A bright round accent is wanted on the outside of each thigh of a black humanoid robot. It should look like a fitting on a space suit.

- It sits in a round recess in a dark plastic lug. The recess is 46.3 mm across and 2 mm deep, with a flat floor.
- A plastic knob, 12 mm across and 4 mm high, stands in the middle of the recess and must stay in view.
- Measured from the recess floor, nothing may rise more than 8 mm, because the robot's hand hangs close by.
- It carries no load. Sleeves and fingers will brush it, so it must have no sharp edges and must not work loose.
- Indoor use. One a thigh, 20 a year.

The part is there to be seen, so real metal does the job better than paint: it stays bright where hands rub it. At 20 a year it is turned from 6061 bar.

The outside is 46 mm, which leaves 0.15 mm all round in the recess for glue. A small chamfer at the foot helps it in. With a height of 6 mm it stands 4 mm proud of the lug, inside the 8 mm limit.

The bore is 26 mm, so a 7 mm wide gap of dark floor shows round the knob and sets it off. From the bore the inner face rises at 45° to a flat top 4 mm wide. This slope catches the light and shows the knob from the side.

A 2 mm bevel on the outer edge lets a sleeve slide over it. The flat underside gives a broad bond, so no screw spoils the face.

The part in CadQuery (millimetres):

```python
"""Lug ring."""

import cadquery as cq

LUG_RING = (46, 32, 6)

outer, inner, high = LUG_RING[0] / 2, LUG_RING[1] / 2, LUG_RING[2]
ring = (
    cq.Workplane("XZ")
    .polyline([(inner - 3, 0), (outer - 0.3, 0), (outer, 0.3), (outer, high - 2), (outer - 2, high), (inner + 1, high), (inner - 3, 2)])
    .close()
    .revolve(360, (0, 0, 0), (0, 1, 0))
)

result = ring
```
